The lid levers of the dust collector hang on upright plates that stand on a sheet-steel cone, and the cone's wall is only 1.5 mm thick. I need a gusset under each plate that spreads its sideways load round the cone.

Work from the cone's vertical axis and the plate's flat foot. At that height the cone's outside radius is 159 mm, shrinking by 0.37 mm per millimetre downward. The plate is 4 mm thick. Its middle plane runs parallel to a radius, 30 mm to one side of the axis, and its foot reaches 280 mm out. Stay within 240 mm of the axis, because the lever's guide hangs beyond that.

The lifting rod pulls down with 280 N, 30 mm to one side of the plate's middle, and so twists the plate. There are two levers on each machine, which makes 4,000 gussets a year.

The rod's offset twists the plate with 280 × 30 = 8,400 N·mm, and its foot wants to swing sideways. On its own, the plate would pass that into the thin cone along one narrow line. The gusset lies flat under the foot, where it is stiff against sideways force.

It follows the cone over 84°, which is 159 × 1.466 = 233 mm of wall. From there it tapers to a nose about 15 mm wide under the plate, 232 mm from the axis and short of the lever's guide. At each end of the arc, a straight edge of about 5 mm remains beside the rounded corner.

It is laser-cut from 3 mm S235. The inner edge is cut square, so the sloping cone leaves about 1.2 mm at the underside for the weld to fill. The outline is symmetrical, and the same piece fits under either plate. I estimate 60 MPa in the cone, still to be tested.

CAD program (FreeCAD, mm):

```python
"""Lever gusset. Lies under a lever plate, and spreads its side load round the cone, whose axis is z. Its top, on z = 0, meets the plate's foot."""

import math
import FreeCAD as App
import Part
from FreeCAD import Vector

BARREL_R = 250
BARREL_Z = 1273
SHEET = 1.5
FOAM_SET = 2
COLLAR_R = 150
CONE_KNEE_Z = 1003
CONE_TOP, NECK_R = BARREL_Z - FOAM_SET, COLLAR_R - SHEET
CONE_FLARE = math.atan2(BARREL_R - COLLAR_R, CONE_TOP - CONE_KNEE_Z)
PIVOT_Z = 1082
WING_FOOT = -52
WING_CORNER = 4
LEVER_PLATE_FOOT = WING_FOOT - 3
GUSSET_R, GUSSET_ARC, GUSSET_TOE, GUSSET_T = 232, 84, 9, 3  # the lid's weight and suction, 280 N a rod, stress the cone to 60 MPa


def cone_r(z):
    """The cone's outside radius at the height z."""
    return NECK_R + (z - CONE_KNEE_Z) * math.tan(CONE_FLARE) + SHEET / math.cos(CONE_FLARE)


root = cone_r(PIVOT_Z + LEVER_PLATE_FOOT) + 0.1
toe = App.Rotation(Vector(0, 0, 1), GUSSET_ARC / 2).multVec(Vector(root + GUSSET_TOE, 0, 0))
outline = Part.makePolygon([
    Vector(0, 0, -GUSSET_T),
    Vector(toe.x, -toe.y, -GUSSET_T),
    Vector(GUSSET_R, -GUSSET_TOE, -GUSSET_T),
    Vector(GUSSET_R, GUSSET_TOE, -GUSSET_T),
    Vector(toe.x, toe.y, -GUSSET_T),
    Vector(0, 0, -GUSSET_T),
])
gusset = Part.Face(outline).extrude(Vector(0, 0, GUSSET_T))
corners = [e for e in gusset.Edges if e.BoundBox.ZLength > GUSSET_T / 2 and e.CenterOfMass.x > root / 2]
gusset = gusset.makeFillet(WING_CORNER, corners)
gusset = gusset.cut(Part.makeCylinder(root, GUSSET_T, Vector(0, 0, -GUSSET_T)))

result = gusset
Part.show(result)
```
